Three bronze earth clips, one per outlet at 43 mm pitch, must be joined into one earth path at the back of a socket column. Measured from the middle outlet, the piece that does this is clamped by 2.9 mm screws 17.5 mm above and below each outlet's centre, on a plastic housing that ends 76.2 mm from the middle; the clips must be joined to it for good. Beyond the housing's lower end, three stranded cores of 1.5 mm² have to be hooked in and soldered: the cord's earth and two bonds to the column. It carries current only in a fault, and 50,000 are needed each year.

Flat strip is enough, since every neighbour lies in one plane. Brass C260 solders well and, unlike copper, has enough resistance for the clips to be spot welded to it easily. The bar is pierced and blanked in one die, 0.6 mm thick, 8 mm wide and 177 mm long.

Six 3.3 mm holes take the screws. Three 1.8 mm eyes, at 79, 82.5 and 86 mm, lie clear of the housing and let each core be hooked through before soldering, so the solder alone does not hold it. The same eyes are repeated at the other end, which makes the bar symmetrical: it cannot be fitted the wrong way round.

The full section is 4.8 mm², or 2.8 mm² beside a screw hole. End to end the resistance is about 0.062 x 0.177 / 4.8 = 2.3 mΩ.

The part in FreeCAD (millimetres):

```python
"""Earth bar."""

import FreeCAD as App
import Part
from FreeCAD import Vector

CLEAR = 3.3
PITCH = 43
ROW = [-PITCH, 0, PITCH]
POST_Y = 17.5
EYE_D = 1.8
CLIP_T = 0.6
EARTH_W, EARTH_L, EARTH_CORNER, EARTH_EYES = 8, 177, 1, (79, 82.5, 86)
TOWERS = [(0, y + side * POST_Y) for y in ROW for side in (-1, 1)]

bar = Part.makeBox(EARTH_W, EARTH_L, CLIP_T, Vector(-EARTH_W / 2, -EARTH_L / 2, 0))
upright = [e for e in bar.Edges if e.BoundBox.ZLength > CLIP_T / 2]
bar = bar.makeFillet(EARTH_CORNER, upright)

holes = [Part.makeCylinder(CLEAR / 2, CLIP_T, Vector(x, y, 0)) for x, y in TOWERS]
holes += [
    Part.makeCylinder(EYE_D / 2, CLIP_T, Vector(0, side * y, 0))
    for y in EARTH_EYES
    for side in (1, -1)
]

result = bar.cut(holes)
Part.show(result)
```
